We need the upper half of the hull for a 140 g camera quadcopter, 100,000 a year, for dry weather. Datum: seam plane, midplane and nose face, with y running aft.

The lower half's rim is 48 mm wide at the shoulders and 31.6 mm from y 51 aft, ending at 104.0. Its 1.7 mm screws come up at (±17, 14) and (±8, 98.5). It has 1.66 mm locating holes, 1.2 deep, at (±12.6, 97.6).

Two arms turn on upright 5 mm journals at (±19, 36). These reach 3.4 above the seam, with thrust faces 0.45 below it. At full thrust each journal presses sideways with 8 N.

A polycarbonate trim fills the nose face inside the skin, so the shell stays open there, and shows through the top from the nose to y 67.6, up to 22.8 wide. It hangs under the skin by 1.75 mm holes at (±13, 10), (±13, 34), (±12.8, 46) and (±9.8, 62), with their lower faces 5.0 above the seam. Electronics reach 4.8 above the seam, but less than 4 under those holes. Height above the seam: 9 mm at most.

The shell is a skin, two bearings and a carrier for the trim, so one ABS injection moulding does it all. The skin is mostly 1.1 mm thick and rises 8.0 mm at its highest, which clears the electronics.

Each journal gets a 5.2 mm socket that runs to 4.0 mm above the seam, 0.6 past the journal's end; a narrower bore goes on up to the skin, which closes it. Its rim sits 0.4 below the seam, 0.05 from the thrust face. A 1.0 mm wall round the bore carries the 8 N.

Four 3.8 mm bosses take the screws from below, so no screw shows on top. Two 1.5 mm pegs drop 1 mm into the tail's holes and locate that end.

Eight 1.6 mm studs hang from the skin through the trim's holes. Their ends are melted into heads 2.8 mm wide and 0.6 high, which hang to 4.4 above the seam and clear the electronics there. ABS softens before polycarbonate, so the trim keeps its shape, and no screws are needed.

The model, in CadQuery:

```python
"""Top shell. The seam lies at z = 39 and the nose face at y = -56; y runs aft and z up.

The studs are drawn with their heads set; make_top_shell(staked=False) gives the shell as moulded.
"""

import math
import cadquery as cq

DRAFT, SLIGHT = math.tan(math.radians(1)), math.tan(math.radians(0.6))  # on walls; on ribs and bosses
WALL = 1.1
PLAY = 0.2  # between mouldings that run on each other
NOSE = -56
WAIST = 15.8
PARTING = 39
HULL = [(NOSE, 21.5, 46.3, 0.1, 34.5, 4.2), (-50, 22.4, 46.65, 0.15, 34.2, 4.3), (-43, 23.2, 46.9, 0.2, 32.6, 3.8), (-36, 23.7, 47.05, 0.25, 30.2, 2.2), (-30, 23.9, 47.1, 0.3, 29.7, 1.5),
        (-20, 24, 47.1, 0.35, 29.7, 1.5), (-8, 23.3, 47.05, 0.6, 29.7, 1.5), (12, 22.4, 46.85, 1, 29.7, 1.5), (32, 21.6, 46.3, 1, 29.7, 1.5), (56, 21, 45, 1, 29.7, 1.5)]
SHOULDER_ROUND, NOSE_RIM = 6.6, 1.4
SHOULDER_BACK = [(27, NOSE - 12), (27, -11.6)]
STERN = [(WAIST, 46.5, 2.4), (0, 48.5, 60)]
SPINE = [(PARTING, 1.05, [*SHOULDER_BACK, (WAIST, -5.2, 2), *STERN]),
         (43.8, 1.2, [SHOULDER_BACK[0], (27, -11.8), (15.6, -5.3, 2), (13.6, 43.8, 4), (0, 47, 35)]),
         (47.5, 1.5, [SHOULDER_BACK[0], (27, -12.4), (14.4, -5.4, 2), (10.2, 40.2, 4.5), (0, 43.4, 25)])]
SCOOP = [(18.8, -36.2, 3.5), (26, -40), (26, -15.4), (18.8, -19.6, 3.5)]
SCOOP_SILL, SCOOP_DEPTH = 41.7, 0.55
BAND = [(9.8, NOSE - 1), (11.4, -38, 60), (11.2, -8.5, 6), (5.8, 11.6, 2)]
STAKE_SEAT, STUD_D, STAKE_D, STAKE_HIGH = 44, 1.6, 2.8, 0.6
TRIM_STUDS = [(13, -46), (13, -22), (12.8, -10), (9.8, 6)]
PILOT = 1.35
BOSS = 3.8
NOSE_SCREW, TAIL_SCREW, TAIL_PEG, PEG_D = (17, -42), (8, 42.5), (12.6, 41.6), 1.5
HINGE_X = 19
FRONT_Y = -20
FRONT_Z = 29
ROOT_TOP = 9.4
JOURNAL_D = 5


def pair(solid, x, y):
    """A solid set over a point and over its twin across the middle plane."""
    return solid.translate((x, y, 0)).union(solid.translate((-x, y, 0)))


def twin(solid):
    return solid.mirror("YZ", union=True)


def both(half):
    """A symmetric outline from its +x half."""
    return [*half, *[(-p[0], *p[1:]) for p in half[::-1] if p[0]]]


def outline(points, z=0.0, inset=0.0):
    """A closed wire at height z through corners (x, y) or (x, y, radius), moved in by inset."""
    if sum(a[0] * b[1] - a[1] * b[0] for a, b in zip(points, [*points[1:], points[0]])) < 0:
        points = points[::-1]
    runs = []
    for before, p, after in zip([points[-1], *points], points, [*points[1:], points[0]]):
        u = (cq.Vector(*p[:2]) - cq.Vector(*before[:2])).normalized()
        v = (cq.Vector(*after[:2]) - cq.Vector(*p[:2])).normalized()
        corner = cq.Vector(p[0], p[1], z) + cq.Vector(-u.y - v.y, u.x + v.x) * (inset / (1 + u.dot(v)))
        if len(p) > 2 and p[2]:
            half, r = math.acos(u.dot(v)) / 2, max(p[2] - math.copysign(1, u.cross(v).z) * inset, 0.2)
            runs.append([corner - u * (r * math.tan(half)), corner + (v - u).normalized() * (r / math.cos(half) - r), corner + v * (r * math.tan(half))])
        else:
            runs.append([corner])
    edges = []
    for run, following in zip(runs, [*runs[1:], runs[0]]):
        if len(run) > 1:
            edges.append(cq.Edge.makeThreePointArc(*run))
        edges.append(cq.Edge.makeLine(run[-1], following[0]))
    return cq.Wire.assembleEdges(edges)


def loft(wires, ruled=False):
    return cq.Workplane(obj=cq.Solid.makeLoft(wires, ruled))


def prism(points, *levels):
    """An outline raised through levels (z, inset)."""
    return loft([outline(points, z, inset) for z, inset in levels], ruled=True)


def slab(points, z0, z1):
    return cq.Workplane(obj=cq.Solid.extrudeLinear(outline(points, z0), [], cq.Vector(0, 0, z1 - z0)))


def turned(*levels):
    """A round solid about z through levels (z, diameter)."""
    rim = [(0, levels[0][0]), *[(d / 2, z) for z, d in levels], (0, levels[-1][0])]
    return cq.Workplane("XZ").polyline(rim).close().revolve(360, (0, 0, 0), (0, 1, 0))


def post(d, tip, root):
    """A boss of diameter d at its tip, or the pin for a hole, with its draft."""
    return turned((tip, d), (root, d + 2 * abs(root - tip) * SLIGHT))


def pilot(d, mouth, depth):
    """The hole for a thread-forming screw, with its lead-in; depth is negative downward."""
    way = math.copysign(1, depth)
    taper = abs(depth) * SLIGHT
    return turned((mouth, d + 0.4), (mouth + 0.3 * way, d + taper), (mouth + depth, d - taper))


def blended(rows, at):
    """The row at that station, on curves through the rows that never overshoot them."""
    rates = [[(v - u) / (b[0] - a[0]) for u, v in zip(a, b)] for a, b in zip(rows, rows[1:])]
    slopes = [rates[0], *([2 * p * q / (p + q) if p * q > 0 else 0 for p, q in zip(a, b)] for a, b in zip(rates, rates[1:])), rates[-1]]
    k = max([0, *(i for i, row in enumerate(rows[:-1]) if row[0] <= at)])
    h = rows[k + 1][0] - rows[k][0]
    t = (at - rows[k][0]) / h
    return [(1 + 2 * t) * (1 - t) ** 2 * a + t * (1 - t) ** 2 * h * p + t * t * (3 - 2 * t) * b + t * t * (t - 1) * h * q for a, b, p, q in zip(rows[k], rows[k + 1], slopes[k], slopes[k + 1])]


def depth_at(y, inset):
    """Walls thicken toward the rim of the nose."""
    return inset + (NOSE_RIM - WALL) * max(0, 1 - (y - NOSE) / 14) ** 2 * (inset > 0.8)


def crown_edges(y, inset):
    """The hull's section above the parting."""
    _, half, top, fall, *_ = blended(HULL, y)
    t = depth_at(y, inset)
    w, flat, edge = half - t, half - SHOULDER_ROUND, top - fall - t
    full = 0.7 - 0.09 * max(0, 1 - (y - NOSE) / 16) ** 2
    reach, rise = full * (w - flat), full * (edge - PARTING)
    corner = [(w, PARTING), (w - rise * 2 * DRAFT, PARTING + rise), (flat + reach, edge - reach * 2 * fall / flat), (flat, edge)]
    curves = [corner, [(flat, edge), (0, edge + 2 * fall), (-flat, edge)], [(-x, z) for x, z in corner[::-1]]]
    return [cq.Edge.makeBezier([cq.Vector(x, y, z) for x, z in curve]) for curve in curves], w


def closed(edges, w, y, z):
    corners = [cq.Vector(-w, y, PARTING), cq.Vector(-w, y, z), cq.Vector(w, y, z), cq.Vector(w, y, PARTING)]
    return cq.Wire.assembleEdges([*edges, *(cq.Edge.makeLine(a, b) for a, b in zip(corners, corners[1:]))])


def roof(inset):
    """All that lies under the hull's upper skin, or so far inside it."""
    return loft([closed(*crown_edges(y, inset), y, PARTING - 2) for y in range(NOSE - 2, 55, 8)])


def spine(inset):
    """The top shell's plan, with its sloping flanks and bevel."""
    return loft([outline(both(half), z, inset * wall) for z, wall, half in SPINE], ruled=True)


def socket_bore(mouth, top):
    return turned((mouth, JOURNAL_D + PLAY + 0.6), (mouth + 0.3, JOURNAL_D + PLAY), (top, JOURNAL_D + PLAY - 0.09))


def stud(top, staked):
    """A heat stake that hangs from top: as set, or as moulded with the same volume."""
    if staked:
        return turned((top, STUD_D + 0.05), (STAKE_SEAT, STUD_D), (STAKE_SEAT, STAKE_D), (STAKE_SEAT - STAKE_HIGH, STAKE_D))
    return turned((top, STUD_D + 0.05), (STAKE_SEAT - STAKE_HIGH * (STAKE_D / STUD_D) ** 2, STUD_D - 0.05))


def under_roof(x, y, inset):
    """The height of the upper skin over a point of its crown, less inset."""
    _, half, top, fall, *_ = blended(HULL, y)
    return top - fall * (x / (half - SHOULDER_ROUND)) ** 2 - depth_at(y, inset)


def make_top_shell(staked=True):
    journal_seat = FRONT_Z + ROOT_TOP + PLAY
    scoop_wall = cq.Workplane(origin=(17, -40, PARTING)).box(9, 26, 48 - PARTING, centered=False)
    inside = (
        pair(post(BOSS, PARTING, 48), *NOSE_SCREW)
        .union(pair(post(BOSS, PARTING, 48), *TAIL_SCREW))
        .union(pair(post(JOURNAL_D + 2.2, PARTING, 48), HINGE_X, FRONT_Y))
        .union(pair(post(PEG_D + 0.7, PARTING, 48), *TAIL_PEG))
        .union(twin(scoop_wall.cut(roof(WALL + SCOOP_DEPTH))))
    )
    behind_nose = cq.Workplane(origin=(0, NOSE, 0)).box(80, 70 - NOSE, 60, centered=(True, False, False))
    shell = (
        roof(0)
        .intersect(spine(0))
        .cut(roof(WALL).intersect(spine(WALL)).cut(inside))
        .intersect(behind_nose)
        .cut(slab(both(BAND), PARTING + 3, 48))
        .cut(twin(prism(SCOOP, (SCOOP_SILL, 0.3), (48, -0.5)).cut(roof(SCOOP_DEPTH))))
    )
    # Sockets of the front journals
    journal_top = post(JOURNAL_D - 0.3, 47, 42).translate((HINGE_X, FRONT_Y, 0))
    shell = (
        shell
        .union(pair(turned((journal_seat, JOURNAL_D + 2.2), (PARTING, JOURNAL_D + 2.2)), HINGE_X, FRONT_Y))
        .cut(pair(socket_bore(journal_seat, 43), HINGE_X, FRONT_Y))
        .cut(twin(journal_top.intersect(roof(WALL + SCOOP_DEPTH - 0.1))))
    )
    # Pegs that locate the tail on the lower body
    shell = shell.union(pair(turned((PARTING - 1, PEG_D - 0.6), (PARTING - 0.7, PEG_D), (PARTING, PEG_D)), *TAIL_PEG))
    for at, depth in ((NOSE_SCREW, 6.3), (TAIL_SCREW, 4.5)):
        shell = shell.cut(pair(pilot(PILOT, PARTING, depth), *at))
    for x, y in TRIM_STUDS:
        shell = shell.union(pair(stud(under_roof(x, y, 0.6), staked), x, y))
    return shell


result = make_top_shell()
```
